Four of these per kit, 400,000 a year, locate the front of a pair of server rails in the rack's posts.

- Each peg is fixed for good through two stacked steel sheets, 1.2 mm each, with 4.1 mm holes.
- It enters a 9.5 mm square hole in a post 2 to 3.2 mm thick. A second peg stands 31.75 mm away, and both must find their holes together by hand.
- Once home, it should leave little vertical play.
- Load: 190 N across the peg, assuming that its twin carries nothing.
- Dry indoor air.

A turned peg would waste time and metal at 400,000 a year, so it is cold headed in C10C and zinc plated. That steel is also soft enough to stake.

The shape has two steps. The nose is 6.8 mm across, so both pegs can be 1.3 mm off and still enter. A short cone then leads to a 9.2 mm step, which leaves 0.3 mm of play in the square hole. The step is 3 mm long, all but 0.2 mm of the thickness of the thickest post, and the whole peg reaches 9 mm.

The 4 mm tail passes through both sheets and is staked to a head 5.6 mm across and 1 mm high. The step's shoulder clamps from the other side.

The load acts about 1.5 mm from the sheet. At the tail that makes 190 × 1.5 = 285 N·mm on 6.3 mm³, or 45 MPa, which leaves ample margin.

CAD program (CadQuery, mm):

```python
"""Front peg."""

import cadquery as cq

BRACKET = 1.2
PEG_STEP, PEG_STEP_L, PEG_NOSE, PEG_L, PEG_TAIL = 9.2, 3, 6.8, 9, 4

grip = 2 * BRACKET
head = 5.6
height = 1

# A profile (radius, z), revolved.
profile = [
    (0, -PEG_L),
    (PEG_NOSE / 2 - 0.7, -PEG_L),
    (PEG_NOSE / 2, 0.7 - PEG_L),
    (PEG_NOSE / 2, -PEG_STEP_L - 0.7),
    (PEG_STEP / 2, -PEG_STEP_L),
    (PEG_STEP / 2, 0),
    (PEG_TAIL / 2, 0),
    (PEG_TAIL / 2, grip),
    (head / 2, grip),
    (head / 2, grip + height / 2),
    (head / 2 - height, grip + height),
    (0, grip + height),
]

result = cq.Workplane("XZ").polyline(profile).close().revolve(360, (0, 0, 0), (0, 1, 0))
```
